This carriage brings four cuvettes in turn into a spectrophotometer's light beam. Heights are from the axes of its two 5 mm steel guide rods, 40 mm apart.

- Pull rod: midway between them, same height, M4 end 7 mm long, up to 10 N.
- Cell holder: 48 x 80 mm, base at 20 mm, removed for cleaning. Two M3 screws, 38 mm apart across the rods, reach 5 mm below its base.
- Travel: 54 mm in steps of 18, stopped by the well's end walls. These are 136.3 mm apart at 20 mm height, lean outward 1 degree going up, and have the beam midway.
- Detent: a 5 mm ball under the beam, 9.5 mm right of the pull rod, pushed up by 4 N. Its top is at 11 mm and can sink 1 mm; its tube ends at 9.3 mm.

Room: 36 mm either side of the pull rod's axis, 13 mm below it. Spills and 70 % ethanol get in. Yearly need: 3,000.

Acetal slides on steel without grease and bears water and ethanol. Moulding forms guides, notches and stops in one piece: a box open below, 56 mm wide and 25 mm high, with a 3 mm top and thinner walls.

Its length sets the travel: 136.3 - 54 = 82.3 mm. The ends lean 1 degree like the well's walls, so they meet them flat.

One rod runs in a 5.2 mm round hole, the other in a slot 6 mm wide, so rods that aren't quite parallel can't jam it. The holes are in the end walls, about 80 mm apart. A 10 N pull acts 20 mm from the round hole and loads each end sideways with only 10 x 20 / 80 = 2.5 N.

A rail under the top clears the ball's tube by 0.7 mm. Its four notches, 18 mm apart, have 30 degree flanks and let the ball rise 1 mm. Leaving one takes 4 x tan 30 = 2.3 N before friction.

A 5 mm hole takes a metal M4 insert for the pull rod. Two 4 mm holes take M3 inserts, because the holder's screws are undone often.

CAD program (CadQuery, mm):

```python
"""Carriage. The origin is the middle of its top, 20 mm above the guide rods' axes; the pull rod's end faces -Y.

TOP and the capital names ending in _Z are heights above the bench, where the rods' axes are at 32.
"""

from math import cos, radians, sin, tan
import cadquery as cq


def polar(r, angle, about=(0, 0)):
    return about[0] + r * cos(radians(angle)), about[1] + r * sin(radians(angle))


def rise(run, angle):
    return run * tan(radians(angle))


AXIS = (0, 0)
DRAFT, RIB_DRAFT = 1, 0.6
TOP = 130
ROD_Z = 32
BEAM_Z = 70
WELL_D = 144
WELL_WALL = 2.5
CELLS = 4
CELL_PITCH = 18
BEAM_HEIGHT = 15
STROKE = (CELLS - 1) * CELL_PITCH
CELL_Y = [CELL_PITCH * i - STROKE / 2 for i in range(CELLS)]
HOLDER_FLOOR = 3
HOLDER_SCREWS = [(-19, 0), (19, 0)]
CARRIAGE_Z, CARRIAGE_W, CARRIAGE_H = BEAM_Z - BEAM_HEIGHT - HOLDER_FLOOR, 56, 25
CARRIAGE_L = WELL_D - 2 * WELL_WALL - 2 * rise(TOP - CARRIAGE_Z, DRAFT) - STROKE  # the well's walls stop it
ROD_D = 5
GUIDE_X = (-20, 20)
DETENT_X = 9.5
BALL_D = 5
RAIL_Z = 42
DETENT_LIFT = 1
DETENT_FLANK = 30
BALL_Z = RAIL_Z - BALL_D / 2 + DETENT_LIFT


def pad(w, d, r, z0, z1, draft=DRAFT):
    """A block from z0 to z1 that narrows by its draft on the way."""
    profile = cq.Sketch().rect(w, d)
    if r:
        profile = profile.vertices().fillet(r)
    return cq.Workplane("XY", origin=(0, 0, z0)).placeSketch(profile).extrude(z1 - z0, taper=draft)


def post(d, z0, z1, draft=RIB_DRAFT):
    """A round boss or core pin from its root at z0 to its tip at z1, where it is d across."""
    height = abs(z1 - z0)
    return cq.Workplane(
        obj=cq.Solid.makeCone(
            d / 2 + rise(height, draft), d / 2, height, cq.Vector(0, 0, z0), cq.Vector(0, 0, z1 - z0)
        )
    )


def guide_ways():
    """A round hole for one guide rod and a slot for the other, so that the carriage can't bind."""
    z = ROD_Z - CARRIAGE_Z
    hole = cq.Workplane("XZ").center(GUIDE_X[0], z).circle(ROD_D / 2 + 0.1).extrude(CARRIAGE_L, both=True)
    slot = cq.Workplane("XZ").center(GUIDE_X[1], z).slot2D(ROD_D + 1, ROD_D + 0.2).extrude(CARRIAGE_L, both=True)
    return hole.union(slot)


rod_z, front = ROD_Z - CARRIAGE_Z, rise(CARRIAGE_Z - ROD_Z, DRAFT) - CARRIAGE_L / 2


def carriage_core():
    """Hollows the block over the pull rod's insert, from the front."""
    return pad(5.4, 12, 1, -5, 7.2).rotate((0, 0, 0), (1, 0, 0), -90).translate((0, front, -9.5))


carriage = pad(CARRIAGE_W, CARRIAGE_L, 3, 0, -CARRIAGE_H).cut(
    pad(CARRIAGE_W - 5, CARRIAGE_L - 5, 1.5, -CARRIAGE_H, -3, RIB_DRAFT)
)

# the rail, with a notch for each cell
carriage = carriage.union(
    pad(3, CARRIAGE_L - 4, 0, -3, RAIL_Z - CARRIAGE_Z, RIB_DRAFT).translate((DETENT_X, 0, 0))
)
notch_z = BALL_Z - CARRIAGE_Z + BALL_D / 2 / cos(radians(DETENT_FLANK))
notches = (
    cq.Sketch()
    .push([(y, notch_z) for y in CELL_Y])
    .polygon([AXIS, polar(BALL_D, 180 + DETENT_FLANK), polar(BALL_D, -DETENT_FLANK), AXIS])
)
carriage = carriage.cut(
    cq.Workplane("YZ", origin=(DETENT_X, 0, 0)).placeSketch(notches).extrude(2, both=True)
)

# for M3 inserts
for x, y in HOLDER_SCREWS:
    carriage = carriage.union(post(8, -3, -7).translate((x, y, 0)))
carriage = carriage.cut(cq.Workplane("XY").pushPoints(HOLDER_SCREWS).circle(2).extrude(-7))

carriage = (
    carriage
    .union(pad(10, 8, 1, -3, -CARRIAGE_H + 0.3, RIB_DRAFT).translate((0, front + 5.5, 0)))
    .cut(carriage_core())
    .cut(cq.Workplane("XZ", origin=(0, front, rod_z)).circle(2.5).extrude(8, both=True))
    .cut(guide_ways())
)

result = carriage
```
